Background: a relay coil needs a core that carries its flux to a rocking armature and also fastens the bobbin to the yoke. 100,000 are needed a year.

Heights count from the yoke's upper face; all parts share the core's axis unless stated.

- Yoke: 1.5 thick, with a 3 mm hole. Below it, 0.7 is free.
- Bobbin: 12.5 high. Its bore has three ribs on a 4.42 circle, which should grip the core.
- Armature: closes on the core through a 0.05 shim, whose underside is then at 13.55. It covers 3.5 from the axis towards its free end.
- Two rivet heads under the armature, 2.2 in diameter, stand 5.5 towards its pivot and 2.8 to each side.
- The core must let go of the armature when the current stops.

The core has to be soft magnetically and soft enough to rivet. C10C steel suits both, and a plain stepped round is quickly cold headed from wire. It is then annealed and nickel plated.

The shank is 4.5 in diameter, so the bobbin's ribs are crushed by 0.04 each and hold it firmly. It is 12.6 long, which leaves the 12.5 bobbin 0.1 of play under the head.

The head is the pole: 7 in diameter and 0.95 thick, ending at 13.55. A diameter of 7 is all that the armature covers at its free end, and it stays 1.5 clear of the rivet heads. It has 38.5 mm² against the shank's 15.9, which lowers the air gap's reluctance.

A 3 mm spigot passes through the yoke and is riveted to a head 4.5 across and 0.5 thick, inside the 0.7 available. The program shows it riveted. The core is headed with a plain spigot, 2.95 in diameter to enter the hole and 2.7 long, which holds the 18.5 mm³ that fill the hole and form the head. The shoulder above it seats on the yoke, so the pole's height does not depend on the riveting.

CAD program (FreeCAD, mm):

```python
"""Core, drawn as riveted to the yoke; it is headed with a longer, plain spigot."""

import FreeCAD as App
import Part
from FreeCAD import Vector

IRON = 1.5
YOKE_Z = 1.9
POLE_Z = 17
CORE_D, POLE_D, POLE_T, SPIGOT_D, SHIM = 4.5, 7, 0.95, 3, 0.05
BOBBIN_Z = YOKE_Z + IRON
CORE_L = POLE_Z - SHIM - POLE_T - BOBBIN_Z

core = Part.makeCylinder(CORE_D / 2, CORE_L)
pole = Part.makeCylinder(POLE_D / 2, POLE_T, Vector(0, 0, CORE_L))
spigot = Part.makeCylinder(SPIGOT_D / 2, IRON, Vector(0, 0, -IRON))
head = Part.makeCylinder(CORE_D / 2, 0.5, Vector(0, 0, -IRON - 0.5))

result = core.multiFuse([pole, spigot, head]).removeSplitter()
Part.show(result)
```
